- Upper of two lugs that hold a swing-out stabiliser arm. Datum: the arm's pivot axis, which leans 8° from upright.
- Pivot pin: 25 mm.
- Chassis faces to join: a keel about 130 mm inward, and a wall 40 mm behind, which at this height reaches only 55 mm outward from the keel.
- With 8.6 kN on the arm's roller, the pin pushes this lug with 84 kN, in its plane, toward the keel.
- Spring plunger, M16 x 1.5, 42 mm inward of the pivot: locks the arm folded or out.
- A 12 mm stop dowel passes 36 mm forward and 36 mm outward.
- The arm's head turns directly below.
- Mud and rain. Two per machine, 120 a year.

The 84 kN goes through the lug into the keel, so that edge gets the length: 90 mm, welded above and below. With 8 mm fillets the seams see 84,000 N / (2 × 90 × 5.66 mm²) = 82 MPa. The inner 55 mm of the rear edge is welded to the wall as well, which steadies the lug when the arm swings.

It is laser-cut from 12 mm S355. The highest figure is the pin's bearing pressure, 84,000 / (25 × 12) = 280 MPa, so thinner plate would be the wrong saving. The pin hole is reamed after welding.

The plunger screws straight into the plate. The corner at the stop dowel is rounded 14 mm about the dowel's centre, which keeps an even 8 mm of steel round that hole.

The model, in FreeCAD:

```python
"""Upper rig lug."""

import FreeCAD as App
import Part
from FreeCAD import Vector
from math import cos, radians, sin

DOWEL_GRIP = 0.03  # comes off the reamed hole of a dowel
STOP_D = 12
BODY_X = 315
KEEL_Y = 183
KEEL_T = 12
NOSE_Y = KEEL_Y + KEEL_T
RIG_AT = (275, 320, 197)
RIG_CANT = 8
RIG_W = 60
RIG_LUG_T, RIG_LUG_Z, RIG_LOCK_R = 12, 26, 42
RIG_STOP = -(RIG_W + STOP_D) / 2
PIN_D = 25
RIG_PLUNGER = dict(thread=16, grip=RIG_LUG_T, height=22, pin=10, out=12, pull=13, seat=-10)


def holes(d, *points):
    """Round holes through the lug."""
    return [Part.makeCylinder(d / 2, RIG_LUG_T, Vector(x, y, 0)) for x, y in points]


underside = RIG_LUG_Z
plunger = True

back, reach = BODY_X - RIG_AT[0], (RIG_AT[1] - NOSE_Y + underside * sin(radians(RIG_CANT))) / cos(radians(RIG_CANT))
part = Part.makeBox(back + 50, reach + 50, RIG_LUG_T, Vector(-50, -50, 0))
for x, radius in ((-50, 14), (back, 38)):
    middle = Vector(x, -50, RIG_LUG_T / 2)
    corner = [e for e in part.Edges if e.CenterOfMass.distanceToPoint(middle) < 1e-3]
    part = part.makeFillet(radius, corner)

cutters = holes(PIN_D, (0, 0))
cutters += holes(STOP_D if plunger else STOP_D - DOWEL_GRIP, (RIG_STOP, RIG_STOP))
if plunger:
    cutters += holes(RIG_PLUNGER["thread"], (0, RIG_LOCK_R))
part = part.cut(cutters)

result = part
Part.show(result)
```
